A rotating pipette stand needs a foot that carries its column and hides its ballast. Heights are from the bench, radii from the stand's axis.

- Column: a tube 48.5 mm outside and 43.5 mm inside, standing at 45.5 mm. Inside it narrows by 0.02 mm of radius per mm. A slot at 0°, 4.2 mm wide, 6.5 mm high and 1 mm deep, sets its angle.
- An M5 rod on the axis clamps the column down with 400 N, through a 15 mm washer bearing upward at 42.5 mm.
- Ballast disc: 179 mm across, top face at 6 mm, held by three 3.5 mm thread-forming screws at radius 50 mm (0°, 120°, 240°), reaching 10.5 mm above it.
- Six rubber foot heads, 7.4 mm wide, rise to 9.6 mm at radius 78 mm, at 30° and every 60°.
- At most 210 mm across.
- Wiped with ethanol and bleach; 5 to 40 °C.
- 30,000 a year.

The base must centre a column, take a steady 400 N and cover a heavy disc, all in a shape that wipes clean. At 30,000 a year I mould it in ASA as a 2.5 mm shell, 185 mm across, with a smooth dome running up into a collar.

The column stands on a shoulder as wide as its wall. That is about 360 mm², so the clamp load is only 1.1 MPa. A 15 mm spigot with 0.1 mm of radial play centres it, and a 4 mm key sets the angle. The rod pulls on a 3 mm deck, stiffened by six 2 mm ribs inside the spigot; under the washer the pressure is about 2.7 MPa.

Six ribs under the dome rest on the disc. They are 1.2 mm thick at their free edge and, with draft, 1.3 to 1.7 mm where they meet the dome. That is half to two thirds of the wall, to limit sink marks. Three of them carry the screw bosses, and the foot heads fit between them. The sprue sits on a pad inside the spigot, where the column hides it.

CAD program (CadQuery, mm):

```python
"""Base."""

from math import cos, radians, sin, tan
import cadquery as cq

WALL, SHELL, RIB = 2, 2.5, 1.2
DRAFT, PLAY = 0.6, 0.1
BASE_R, RIM_Z, RIM_TOP, SEAM_Z = 92.5, 2.5, 11, 45.5
DOME_MID, DOME_TOP, COLLAR_BLEND = (60, 20), 28, 14
SPIGOT_L, DECK_T, KEY_W, KEY_H = 15, 3, 4, 6  # keyed spigot on a ribbed deck, which takes the tie rod's pull
PAD_AT, PAD_D = 6, 5  # the sprue's pad beside the deck's hub
RIBS, RIB_AT, RIB_L = 6, 62, 72  # under the dome
PLATE_T = 2.5
BOSSES = 3
BOSS_AT = 50
BOSS_D = 7
PILOT_D = 2.9
PILOT_L = 13.5
FOOT_H = 3.5
COLUMN_H, COLUMN_R0, COLUMN_R1 = 162, 48.5 / 2, 21
COLUMN_SLOPE = (COLUMN_R0 - COLUMN_R1) / COLUMN_H
SCREW_HOLE = 5.5
LEAD = 0.5
LEAD_H = 0.8
DECK_Z = SEAM_Z - DECK_T


def lean(height):
    """How far a drafted wall leans over that height."""
    return height * tan(radians(DRAFT))


def polar(r, angle):
    return r * cos(radians(angle)), r * sin(radians(angle))


def turned(dome, points, corners):
    """Revolve a section of a dome arc and straight lines, with some corners rounded."""
    section = cq.Sketch().arc(*dome)
    for point in points:
        section = section.segment(point)
    section = section.close().assemble()
    for corner, radius in corners:
        section = section.reset().vertices(cq.selectors.NearestToPointSelector(corner)).fillet(radius)
    return cq.Workplane("XZ").placeSketch(section.reset()).revolve(360, (0, 0, 0), (0, 1, 0))


BOSS_XY = [polar(BOSS_AT, k * 360 / BOSSES) for k in range(BOSSES)]

spigot_r, hub_r = COLUMN_R0 - SHELL - PLAY, SCREW_HOLE / 2 + DECK_T
top_r, top_z = spigot_r - COLUMN_SLOPE * SPIGOT_L, SEAM_Z + SPIGOT_L
collar_r = COLUMN_R0 + COLUMN_SLOPE * (SEAM_Z - DOME_TOP)
plate_top = FOOT_H + PLATE_T

# ribbed underside with three screw bosses
dome = [(BASE_R - SHELL - 0.2, RIM_TOP - WALL), (DOME_MID[0], DOME_MID[1] - SHELL), (collar_r - SHELL, DOME_TOP - WALL)]
hollow = turned(
    dome,
    [(COLUMN_R0 - SHELL, DECK_Z), (0, DECK_Z), (0, RIM_Z), (BASE_R - SHELL, RIM_Z)],
    [(dome[2], COLLAR_BLEND + SHELL), (dome[0], 0.6), ((spigot_r, DECK_Z), 1.2)],
)
rib = (
    cq.Workplane("XY", origin=(RIB_AT, 0, plate_top))
    .rect(RIB_L, RIB)
    .workplane(offset=DOME_TOP)
    .rect(RIB_L + 2 * lean(DOME_TOP), RIB + 2 * lean(DOME_TOP))
    .loft(ruled=True)
)
for k in range(RIBS):
    hollow = hollow.cut(rib.rotate((0, 0, 0), (0, 0, 1), k * 360 / RIBS))
bosses = (
    cq.Workplane("XY", origin=(0, 0, plate_top))
    .pushPoints(BOSS_XY)
    .circle(BOSS_D / 2)
    .extrude(DOME_TOP, taper=-DRAFT)
)
hollow = hollow.cut(bosses)

dome = [(BASE_R - 0.2, RIM_TOP), DOME_MID, (collar_r, DOME_TOP)]
base = turned(
    dome,
    [
        (COLUMN_R0, SEAM_Z), (spigot_r, SEAM_Z), (top_r, top_z - LEAD_H), (top_r - LEAD, top_z),
        (top_r - WALL, top_z), (top_r - WALL - lean(SPIGOT_L), SEAM_Z), (hub_r + lean(SPIGOT_L), SEAM_Z), (hub_r, top_z),
        (SCREW_HOLE / 2, top_z), (SCREW_HOLE / 2 + lean(top_z), RIM_Z), (BASE_R, RIM_Z),
    ],
    [(dome[2], COLLAR_BLEND), (dome[0], 1.2)],
)
key = cq.Workplane("XY", origin=(spigot_r, 0, SEAM_Z)).rect(2, KEY_W).extrude(KEY_H, taper=DRAFT)
deck_ribs = (
    cq.Workplane("XY", origin=(0, 0, SEAM_Z))
    .polarArray((hub_r + top_r - WALL) / 2, 0, 360, RIBS)
    .rect(top_r - hub_r, WALL)
    .extrude(SPIGOT_L, taper=DRAFT)
)
pad = cq.Workplane("XY", origin=(PAD_AT, 0, SEAM_Z)).circle(PAD_D / 2).extrude(SPIGOT_L, taper=DRAFT)
pilots = (
    cq.Workplane("XY", origin=(0, 0, plate_top))
    .pushPoints(BOSS_XY)
    .circle(PILOT_D / 2)
    .extrude(PILOT_L, taper=DRAFT)
)

result = base.union(key).union(deck_ribs).union(pad).cut(hollow).cut(pilots)
```
